- Job: the top end of a ceiling spacer, from which a slewing lifting arm hangs.
- Below: a square steel tube, 160 mm outside, 6 mm wall, centred on the slew axis and joined to the plate's underside.
- Above: flat roof steel, drilled on site to this plate's pattern for M16 bolts. A socket must reach every bolt from outside the tube.
- Load: a tipping moment of 4.5 kN m, which turns through the full circle with the arm, plus a pull of 3 kN.
- Room: 280 mm square.
- Indoors, painted surroundings. 40 a year.

The moment can come from any side, so the bolts should pull about equally whichever way the arm points. Eight M16 bolts at (±106, ±44) and (±44, ±106) do that: the worst one takes about 10 kN.

They sit 26 mm from the tube's wall. That is close enough to keep the plate's bending small, yet leaves about 12 mm between a bolt head's corner and the wall for weld and socket. Two bolts of 9.4 kN on that lever bend a 160 mm width of 15 mm plate to about 82 N/mm², which suits S355.

The outline is 250 mm square. Its corners carry no bolts and are cut off by 60 mm. A 134 mm window inside the tube takes out another 2 kg and leaves a 7 mm land within the wall.

Everything is a flat profile with 17.5 mm clearance holes, so one laser cut makes it. It is then welded to the tube and painted with it.

The part in build123d (millimetres):

```python
"""Roof plate."""

from build123d import *

CLEAR = {4: 4.5, 5: 5.5, 6: 6.6, 8: 9, 10: 11, 12: 13.5, 16: 17.5}


def corners(x, y):
    return [(x, y), (-x, y), (-x, -y), (x, -y)]


MOUNT_BOLTS = corners(106, 44) + corners(44, 106)  # close beside the tube's walls
SPACER_W, SPACER_T, SPACER_CORNER, SPACER_HOLE = 250, 15, 60, (134, 134, 20)  # outline, thickness, corner cut, window with its corner radius

with BuildPart() as roof:
    with BuildSketch() as outline:
        Rectangle(SPACER_W, SPACER_W)
        chamfer(outline.vertices(), SPACER_CORNER)
        RectangleRounded(*SPACER_HOLE, mode=Mode.SUBTRACT)
    extrude(amount=SPACER_T)
    with Locations(*MOUNT_BOLTS):
        Hole(CLEAR[16] / 2)

result = roof.part
```
